- Housing that carries all drives of a small delta robot. Datum: robot axis, y rearward, heights from the arm pivots' plane.
- Stand top at height 39: M6 screws at (±176.5, −36), (±72, 231), (±104, 228); 6 mm dowels at (±88, 231).
- Three arm brackets below, feet 48 × 16 at height 50, centred at (−15.5, 110), (±103, −41.6), long sides radial; an M5, two M4 and two 3 mm dowels each.
- Three arm drives: feet at height 64.6 at (−44.5, 180.8), and 88.8 at (±112.3, −13.4); four M6 each, 96 radially × 18, and two 3 mm dowels 76 apart. Their links pass down through the floor.
- Wrist drive: three 15 mm pilots at (±62, 56), (0, −120), shoulders at height 163.7. Its shaft sweeps a 102 mm circle at height 53, 115 mm at 39.
- Cover joint at height 157: 388 wide, y from −194 to 250. Four M3 screws hold the cover at height 169.
- The rear arm's elbow, 36 mm wide, swings out through the back up to height 68.
- Connector plate on the back: 86 × 84, centred at x 70, height 108. Under the floor: junction board at (−80, 109), battery box at (58.7, −126.3), camera pad at (−35, −150).
- 30 N m per arm; dry, indoors; 300 a year.

The seats lie at many heights around one open middle, so I make a tub in one piece. Sand casting in A356 suits 300 a year and lets pads, pillars and ribs grow out of the floor.

The floor is 6 mm thick; the walls run from 5 mm at the sides and back to 8 mm in front. The inside opens upward with 2 degrees of draft, and so do the four ribs that take the cover's screws. Their flanks are 116 mm high and would tear the sand if they were upright, so the ribs widen downward by 2 degrees a side, from 10 mm at the top to 18 mm at the floor. Underneath, a recess leaves a skirt on the stand and a 5 mm cross rib.

The shaft's hole is 110 mm across, which leaves 4 mm around its sweep. At the rib's lower edge the sweep is wider and would all but touch a straight rib, so it bows out to a 65 mm radius.

Bracket pads, drive seats and pillars are cast with stock and milled, because they set the arms' geometry. The drives' M6 threads are 14 mm deep. At the low rear seats they break through the floor, which does no harm in a dry housing. The pillars rise past the cover joint to carry the wrist drive.

CAD program (FreeCAD, mm):

```python
"""Base."""

import math

import FreeCAD as App
import Part
from FreeCAD import Vector

PIVOT_R = 110
LEVER_LEAD = 50
LINK_L = 115
AXES = {"J1": (90, -1, 0, 38), "J2": (210, 1, LEVER_LEAD, -3), "J3": (330, -1, LEVER_LEAD, -3)}
HULL_R, HULL_HALF, HULL_BACK, HULL_STRETCH, FRONT_R = 210, 194, 250, 75, 474
SKIRT_H, FLOOR_H, SEAM_H, BASE_WALL, FLOOR_T = 39, 53, 157, 6, 6
FLOOR_TOP = FLOOR_H + FLOOR_T
CORNER_DRAFT, FLAT_DRAFT, CAST_DRAFT = 2, 1.1, 2
CHIN_Y, CHIN_R, CHIN_SLOPE = 180, 369.5, 12
SKIRT_NOSE = (-52, -76)
RIB_Y, RIB_T = 60, 5
RIB_BOW_R = 65  # the rib bows round the shaft's sweep
SHAFT_HOLE_D = 110
PAD_H = 50
FLOOR_BOSSES, FLOOR_BOSS = [(-87, -115), (126, -140)], (13, 4)  # under the floor, in front of the brackets: diameter, height
COVER_WALL = 2.4
COVER_SCREW_H, COVER_SCREW_ANGLE = 169, 34
CAMERA_PAD = (-35, -150, 70, 30)
BATTERY_BOX = (114, 80, 85, 54, 25)  # out along the right arm, across it, length, width, depth
BOX_RIM = 7
BOARD_BOX_SCREWS = [(-85, 72), (-85, 146)]
BOARD_AT = (-80, 109)
BOARD_HOLES = (72, 34)
PANEL_AT = (70, 108)
PANEL_SIZE = (86, 84, 1.5)
POWER_AT = -18
POWER_HOLES = (70, 32)
EARTH_AT, BATTERY_HOLE = (112, 196), (114, 61)
STAND_BOLTS = [(s * x, y) for x, y in ((176.5, -36), (72, 231), (104, 228)) for s in (-1, 1)]
STAND_DOWELS = [(s * 88, 231) for s in (-1, 1)]
BOSS_W = 9
CLAMP_GAP = 0.3
POST_AT = -15.5
POST_FOOT, POST_SCREW_X, POST_DOWEL = (48, 16, 6), 20, (12, 3)
GIMBAL_H = 160
SLEEVE_BEARING = (45, 58, 7)
SLEEVE_COLLAR = 5
DECK_T = 8
SLEEVE_END = SLEEVE_COLLAR + SLEEVE_BEARING[2]
DECK_H = GIMBAL_H + SLEEVE_END - CLAMP_GAP - DECK_T
PILLARS, PILLAR_D, PILLAR_PILOT = [(-62, 56), (62, 56), (0, -120)], 15, 2
REDUCER_L = 29
CRANK_T = BOSS_W
MOUNT_RIM = 6
SEAT_DROP = 26
MOUNT_EAR = 56
MOUNT_EAR_IN = 33
MOUNT_EAR_W = 32
MOUNT_SCREW_X = 48
MOUNT_SCREW_GAP = 18
MOUNT_DOWEL_X = 38
REDUCER_AT = BOSS_W / 2 - CRANK_T - 1 - REDUCER_L
THREADS = {2: (0.4, 2.4, 3.8, 1.5), 2.5: (0.45, 2.9, 4.5, 2), 3: (0.5, 3.4, 5.5, 2.5), 4: (0.7, 4.5, 7, 3), 5: (0.8, 5.5, 8.5, 4), 6: (1, 6.6, 10, 5), 8: (1.25, 9, 13, 6)}
SLIP = 0.04
PRESS = 0.02
MOUNT_THREAD = (6, 14)
PILLAR_THREAD = (5, 12)
BASE_SEAT = (3 - PRESS, 5)
X, Y, UP, DOWN = Vector(1, 0, 0), Vector(0, 1, 0), Vector(0, 0, 1), Vector(0, 0, -1)


def slope(angle):
    return math.tan(math.radians(angle))


def polar(r, angle):
    return Vector(r * math.cos(math.radians(angle)), r * math.sin(math.radians(angle)), 0)


def corners(w, h, x=0, y=0):
    return [(x + i * w / 2, y + j * h / 2) for i in (-1, 1) for j in (-1, 1)]


POWER_SCREWS, PANEL_SCREWS = corners(*POWER_HOLES, 0, POWER_AT), [(s * POWER_HOLES[0] / 2, PANEL_SIZE[1] / 2 - 6) for s in (-1, 1)]


def at(x, y, z=0, turn=0):
    return App.Placement(Vector(x, y, z), App.Rotation(UP, turn))


def placed(shape, place):
    return shape.transformed(place.toMatrix())


def prism(points, along, reach):
    """An upright outline through (distance along, z) points, extruded that far to both sides."""
    across = Vector(along.y, along.x, 0)
    path = [along * r + UP * z - across * reach for r, z in points]
    return Part.Face(Part.makePolygon(path + path[:1])).extrude(across * (2 * reach))


def rounded(points, r):
    """The corner circles (x, y, radius) of an anticlockwise polygon; hollow corners have a negative radius."""
    circles = []
    for before, here, after in zip(points[-1:] + points[:-1], points, points[1:] + points[:1]):
        corner = Vector(*here, 0)
        come = (corner - Vector(*before, 0)).normalize()
        go = (Vector(*after, 0) - corner).normalize()
        radius = r if come.cross(go).z > 0 else -r
        outward = Vector(come.y + go.y, -come.x - go.x, 0)
        centre = corner - outward * (radius / (1 + come.dot(go)))
        circles.append((centre.x, centre.y, radius))
    return circles


def oblong(w, d, r):
    return rounded([(-w / 2, -d / 2), (w / 2, -d / 2), (w / 2, d / 2), (-w / 2, d / 2)], r)


def outline(circles, z, inset=0):
    """The smooth closed wire that runs anticlockwise round the corner circles."""
    normals = []  # where the wire leaves each circle for the next
    for (x1, y1, r1), (x2, y2, r2) in zip(circles, circles[1:] + circles[:1]):
        way = Vector(x2 - x1, y2 - y1, 0)
        run = math.sqrt(max(way.dot(way) - (r1 - r2) ** 2, 0))
        if run < 1e-3:  # the two arcs touch
            run = 0
        normals.append((way * (r1 - r2) + Vector(way.y, -way.x, 0) * run) * (1 / way.dot(way)))
    arcs = []
    for i, (x, y, r) in enumerate(circles):
        before, after = normals[i - 1], normals[i]
        middle = (before + after).normalize()
        arcs.append([Vector(x, y, z) + n * (r - inset) for n in (before, middle, after)])
    edges = []
    for arc, following in zip(arcs, arcs[1:] + arcs[:1]):
        edges.append(Part.Arc(*arc).toShape())
        if (following[0] - arc[2]).Length > 1e-3:
            edges.append(Part.makeLine(arc[2], following[0]))
    return Part.Wire(edges)


def drafted(circles, start, end, draft):
    """A solid from one height to another that narrows by the draft."""
    inset = abs(end - start) * slope(draft)
    return Part.makeLoft([outline(circles, start), outline(circles, end, inset)], True, True)


def fillet_end(solid, z, r):
    return solid.makeFillet(r, [e for e in solid.Edges if abs(e.CenterOfMass.z - z) < 0.01])


def block(w, d, r, low, high):
    """An upright block with rounded corners."""
    return Part.Face(outline(oblong(w, d, r), low)).extrude(UP * (high - low))


def thread_depths(d, depth):
    """Tap drill, and how deep it goes for a blind thread."""
    return d - THREADS[d][0], depth + 3 * THREADS[d][0]


def tapped(d, depth):
    """A blind thread with its drilled end, from z = 0 down."""
    core, deep = thread_depths(d, depth)
    thread = Part.makeCylinder(d / 2, depth, Vector(), DOWN)
    drill = Part.makeCylinder(core / 2, deep - depth, Vector(0, 0, -depth), DOWN)
    tip = Part.makeCone(core / 2, 0, 0.3 * core, Vector(0, 0, -deep), DOWN)
    return thread.fuse([drill, tip]).removeSplitter()


def reamed(d, depth):
    """A blind dowel hole from z = 0 down."""
    core = round(d) - 0.2
    tip = Part.makeCone(core / 2, 0, 0.3 * core, Vector(0, 0, -depth), DOWN)
    return Part.makeCylinder(d / 2, depth, Vector(), DOWN).fuse(tip).removeSplitter()


def arm_point(axis, out, across, height=0):
    """From an arm's pivot: outward, and along the pivot away from the arm's bracket."""
    bearing, side = AXES[axis][:2]
    return polar(PIVOT_R + out, bearing) + polar(side * across, bearing + 90) + Vector(0, 0, height)


def crank_centre(axis):
    """The drive's axis, as distances outward and up from the pivot (the front ones lie 6 mm inward): crank, link and short lever form a parallelogram."""
    centre = polar(LINK_L, 90 - AXES[axis][3])
    return centre.x, centre.y


def on_floor(axis, out, across, height):
    """A level place over an arm, with x outward."""
    return App.Placement(arm_point(axis, out, across, height), App.Rotation(UP, AXES[axis][0]))


MOUNT_MIDDLE = MOUNT_RIM - MOUNT_EAR_W / 2
MOUNT_SEATS, MOUNT_DOWELS = [[on_floor(axis, crank_centre(axis)[0] + s * x, REDUCER_AT + MOUNT_MIDDLE, crank_centre(axis)[1] - SEAT_DROP) for axis in AXES for s in (-1, 1)]
                             for x in ((MOUNT_EAR + MOUNT_EAR_IN) / 2, MOUNT_DOWEL_X)]
MOUNT_SCREWS = [on_floor(axis, x, y, crank_centre(axis)[1] - SEAT_DROP) for axis in AXES for x, y in corners(2 * MOUNT_SCREW_X, MOUNT_SCREW_GAP, crank_centre(axis)[0], REDUCER_AT + MOUNT_MIDDLE)]
POST_BOLTS = [tuple(arm_point(axis, 0, POST_AT))[:2] for axis in AXES]  # from inside the base into each bracket's web
POST_SCREWS = [arm_point(axis, s * POST_SCREW_X, POST_AT, PAD_H) for axis in AXES for s in (-1, 1)]
POST_DOWELS = [arm_point(axis, s * POST_DOWEL[0], POST_AT + s * POST_DOWEL[1], PAD_H) for axis in AXES for s in (-1, 1)]
BATTERY_PLACE = on_floor("J3", BATTERY_BOX[0] - PIVOT_R, BATTERY_BOX[1], FLOOR_H)
BATTERY_BOX_SCREWS = [(s * (BATTERY_BOX[2] / 2 + BOX_RIM), 0) for s in (-1, 1)]
BATTERY_SCREWS = [(s * 33, -4) for s in (-1, 1)]
BOX_SCREWS = [BATTERY_PLACE.multVec(Vector(*p, 0)) for p in BATTERY_BOX_SCREWS + BATTERY_SCREWS] + [Vector(*p, FLOOR_H) for p in BOARD_BOX_SCREWS + corners(*BOARD_HOLES, *BOARD_AT)]
SADDLES = [at(x, y, FLOOR_TOP, turn) for x, y, turn in ((20, 100, -90), (2, 74, 90))] + [on_floor(axis, -24, -70, FLOOR_TOP) for axis in ("J2", "J3")]
SADDLE_SCREW = (17, 0)
SADDLE_SCREWS = [place.multVec(Vector(*SADDLE_SCREW, 0)) for place in SADDLES]
CAMERA_SCREWS = [(CAMERA_PAD[0] + s * 25, CAMERA_PAD[1]) for s in (-1, 1)]
COVER_SCREWS = [(Vector(0, y, COVER_SCREW_H) + polar(HULL_R - (COVER_SCREW_H - SEAM_H) * slope(3), a), a)
                for y, a in ((0, -COVER_SCREW_ANGLE), (0, 180 + COVER_SCREW_ANGLE), (HULL_STRETCH, 45), (HULL_STRETCH, 135))]


def stretched(r1, r2, low, high):
    """A cone turned about the axis in front, and about a second axis at the back."""
    front = Part.makeCone(r1, r2, high - low, Vector(0, 0, low), UP, 180)
    front.rotate(Vector(), UP, 180)
    back = Part.makeCone(r1, r2, high - low, Vector(0, HULL_STRETCH, low), UP, 180)
    middle = prism([(-r1, low), (r1, low), (r2, high), (-r2, high)], X, HULL_STRETCH / 2)
    middle.translate(Vector(0, HULL_STRETCH / 2, 0))
    return middle.fuse([front, back]).removeSplitter()


def flats(low, high, draft):
    """The two side flats and the back, leaning out by the draft as they rise."""
    grow = lambda h: (h - SEAM_H) * slope(draft)
    sides = prism([(s * (HULL_HALF + grow(h)), h) for s, h in ((-1, low), (1, low), (1, high), (-1, high))], X, 400)
    back = prism([(-400, low), (HULL_BACK + grow(low), low), (HULL_BACK + grow(high), high), (-400, high)], Y, 400)
    return sides.common(back)


def tub(low, high):
    """The outer body of the base."""
    radii = lambda r, h, draft: [r + (z - h) * slope(draft) for z in (low - 1, high + 1)]
    body = stretched(*radii(HULL_R, SEAM_H, CORNER_DRAFT), low - 1, high + 1)
    body = body.common(flats(low, high, FLAT_DRAFT))
    front = Part.makeCone(*radii(FRONT_R, SEAM_H, FLAT_DRAFT), high - low + 2, Vector(0, FRONT_R - HULL_HALF, low - 1))
    chin = Part.makeCone(*radii(CHIN_R, FLOOR_H, CHIN_SLOPE), high - low + 2, Vector(0, CHIN_Y, low - 1))
    return body.common(front).common(chin)


def tub_room():
    """The room inside the base, from its floor up past the seam."""
    inset = BASE_WALL - 20 * slope(CORNER_DRAFT)
    r = 100  # between the walls
    hull, front = HULL_R - inset, FRONT_R - inset - 1
    front_y = FRONT_R - HULL_HALF
    side_x = HULL_HALF - inset + 1 - r
    side_y = math.sqrt((hull - r) ** 2 - side_x ** 2)
    back_y = HULL_BACK - inset + 1 - r
    back_x = math.sqrt((hull - r) ** 2 - (back_y - HULL_STRETCH) ** 2)
    nose_y = ((hull - r) ** 2 - (front - r) ** 2 + front_y ** 2) / (2 * front_y)
    nose_x = math.sqrt((hull - r) ** 2 - nose_y ** 2)
    plan = [
        (side_x, -side_y, r), (side_x, HULL_STRETCH + side_y, r), (0, HULL_STRETCH, hull), (back_x, back_y, r),
        (-back_x, back_y, r), (0, HULL_STRETCH, hull), (-side_x, HULL_STRETCH + side_y, r), (-side_x, -side_y, r),
        (0, 0, hull), (-nose_x, nose_y, r), (0, front_y, front), (nose_x, nose_y, r), (0, 0, hull)]
    return fillet_end(drafted(plan, SEAM_H + 20, FLOOR_TOP, CORNER_DRAFT), FLOOR_TOP, 5)


def boss(d, top, root):
    """A round cast boss, d across at its free end."""
    height = abs(top - root)
    return Part.makeCone(d / 2 + height * slope(CAST_DRAFT), d / 2, height, Vector(0, 0, root), UP if top > root else DOWN)


def pad(w, d, free, root):
    """An oblong cast pad, w by d at its free face."""
    return drafted(oblong(w, d, 4), free, root, -CAST_DRAFT)


OPENING_R, LINK_OPENING = 5, (72, 42)
LINK_OPENINGS = [on_floor(axis, LINK_OPENING[0] / 2, POST_AT + (POST_FOOT[1] + LINK_OPENING[1]) / 2, 0) for axis in ("J2", "J3")]
FLOOR_OPENINGS = [
    (on_floor("J1", 85, 12, 0), 100, 44),  # link and crank of the rear arm
    (on_floor("J1", crank_centre("J1")[0], -25, 0), 60, 46),  # its reducer
    (at(*BOARD_AT), 62, 26)]  # leads to the junction board
NOTCH_W, NOTCH_H = 46, 76  # for the rear elbow
PANEL_FRAME = App.Placement(Vector(PANEL_AT[0], HULL_BACK - (SEAM_H - PANEL_AT[1]) * slope(FLAT_DRAFT), PANEL_AT[1]), App.Rotation(X, -90 - FLAT_DRAFT))
PANEL_WINDOW = (54, 76, 5)
CLAMP_HOLES, CLAMP_HOLE_D = [(-160, 110), (160, 110), (-95, -135)], 8  # hold the casting on the mill
RIB_TOP, SEAT_PAD, BOLT_BOSS_D = 175, (24, MOUNT_EAR_W + 2), 14


def recess():
    """The two pockets under the floor, in front of the cross rib and behind it."""
    r = 6
    low, high = RIB_Y - RIB_T / 2, RIB_Y + RIB_T / 2
    front = rounded([(-185, low), (-185, -12), (-168, -12), (-168, -100), (168, -100), (168, -12), (185, -12), (185, low)], r)
    y = low + r
    x = math.sqrt((RIB_BOW_R + r) ** 2 - y ** 2)
    front += [(x, y, -r), (0, 0, RIB_BOW_R), (-x, y, -r)]
    back = rounded([(185, high), (185, 140), (160, 190), (124, 219), (48, 219), (48, 241),
                    (-48, 241), (-48, 219), (-124, 219), (-160, 190), (-185, 140), (-185, high)], r)
    y = high + r
    x = math.sqrt((RIB_BOW_R + RIB_T + r) ** 2 - y ** 2)
    back += [(-x, y, r), (0, 0, -RIB_BOW_R - RIB_T), (x, y, r)]
    return [fillet_end(drafted(plan, SKIRT_H - 3, FLOOR_H, CAST_DRAFT), FLOOR_H, 3) for plan in (front, back)]


def base_body():
    """The base from outside, solid."""
    base = tub(SKIRT_H, SEAM_H)
    nose = SKIRT_NOSE[0] + 5 * (SKIRT_NOSE[0] - SKIRT_NOSE[1]) / (FLOOR_H - SKIRT_H)
    base = base.cut(prism([(-250, SKIRT_H - 5), (nose, SKIRT_H - 5), (SKIRT_NOSE[1], FLOOR_H), (-250, FLOOR_H)], Y, 250))
    for pocket in recess():  # leaves the skirt with its four feet, and a cross rib
        base = base.cut(pocket)
    pads = [placed(pad(POST_FOOT[0] + 2, POST_FOOT[1] + 1, PAD_H, FLOOR_H + 1), on_floor(axis, 0, POST_AT, 0)) for axis in AXES]
    pads.append(placed(pad(*CAMERA_PAD[2:], PAD_H, FLOOR_H + 1), at(*CAMERA_PAD[:2])))
    pads += [placed(boss(FLOOR_BOSS[0], FLOOR_H - FLOOR_BOSS[1], FLOOR_H + 1), at(*p)) for p in FLOOR_BOSSES]
    return base.fuse(pads).removeSplitter()


def base_inserts():
    """The ribs and bosses that stand in the base."""
    ribs = []
    for point, angle in COVER_SCREWS:  # they rise into the cover and take its screws
        face = lambda h: (COVER_SCREW_H - h) * slope(3) - COVER_WALL
        half = lambda h: 5 + (RIB_TOP - h) * slope(CAST_DRAFT)  # half the width, which grows downward so that the flanks leave the sand
        rib = prism([(face(SEAM_H), SEAM_H), (face(RIB_TOP), RIB_TOP), (-11, RIB_TOP), (-15, FLOOR_TOP - 1), (-6, FLOOR_TOP - 1)], X, 10)
        rib = rib.common(prism([(s * half(h), h) for s, h in ((-1, FLOOR_H), (1, FLOOR_H), (1, RIB_TOP), (-1, RIB_TOP))], Y, 20))
        ribs.append(placed(rib, at(point.x, point.y, 0, angle)))
    return (ribs + [placed(pad(*SEAT_PAD, 0, FLOOR_TOP - 1 - seat.Base.z), seat) for seat in MOUNT_SEATS]
            + [placed(boss(PILLAR_D + 2, DECK_H + PILLAR_PILOT, FLOOR_TOP - 1), at(*p)) for p in PILLARS]
            + [placed(boss(BOLT_BOSS_D, FLOOR_TOP + 1, FLOOR_TOP - 1), at(*p)) for p in (EARTH_AT, *STAND_BOLTS, *POST_BOLTS)])


def base_openings():
    """The holes in the floor, and the notch and the window in the back."""
    holes = [Part.makeCylinder(SHAFT_HOLE_D / 2, SEAM_H - FLOOR_H, Vector(0, 0, FLOOR_H))]
    for place, length, width in FLOOR_OPENINGS:
        holes.append(placed(block(length, width, OPENING_R, FLOOR_H, FLOOR_TOP + 4), place))
    for place in LINK_OPENINGS:
        holes.append(placed(block(*LINK_OPENING, OPENING_R, PAD_H, FLOOR_TOP + 4), place))
    holes.append(placed(block(NOTCH_W, 60, 6, -50, 0), App.Placement(Vector(1, 218, NOTCH_H - 30), App.Rotation(X, 90))))
    holes.append(placed(block(*PANEL_WINDOW, -14, 14), PANEL_FRAME))
    return holes


BATTERY_LEAD = arm_point("J3", BATTERY_HOLE[0] - PIVOT_R, BATTERY_HOLE[1])


def make_base():
    base = base_body().cut(tub_room())
    base = base.fuse(base_inserts()).removeSplitter()
    for opening in base_openings():
        base = base.cut(opening)
    thread = tapped(*MOUNT_THREAD)
    base = base.cut([placed(thread, place) for place in MOUNT_SCREWS])  # at the rear drive's low seats they break through the floor
    dowel = reamed(*BASE_SEAT)
    base = base.cut([placed(dowel, place) for place in MOUNT_DOWELS])
    ring = Part.makeCylinder(12, 3).cut(Part.makeCylinder(PILLAR_D / 2 - SLIP, 3))
    base = base.cut([placed(ring, at(x, y, DECK_H)) for x, y in PILLARS])
    thread = tapped(*PILLAR_THREAD)
    base = base.cut([placed(thread, at(x, y, DECK_H + PILLAR_PILOT)) for x, y in PILLARS])
    for d, points in ((THREADS[6][1], STAND_BOLTS), (THREADS[5][1], POST_BOLTS), (4, [EARTH_AT, *CAMERA_SCREWS, *POST_SCREWS]), (3, BOX_SCREWS + SADDLE_SCREWS), (CLAMP_HOLE_D, [BATTERY_LEAD, *CLAMP_HOLES]),
                      (3 - PRESS, POST_DOWELS), (6 + PRESS, STAND_DOWELS)):
        base = base.cut([Part.makeCylinder(d / 2, FLOOR_TOP + 2 - SKIRT_H, Vector(p[0], p[1], SKIRT_H)) for p in points])
    base = base.cut([placed(Part.makeCylinder(2, 13, Vector(x, y, -12)), PANEL_FRAME) for x, y in POWER_SCREWS + PANEL_SCREWS])
    base = base.cut([Part.makeCylinder(1.5, 14, point, (polar(1, angle) + UP * slope(3)) * -1) for point, angle in COVER_SCREWS])
    return base.removeSplitter()


result = make_base()
Part.show(result)
```
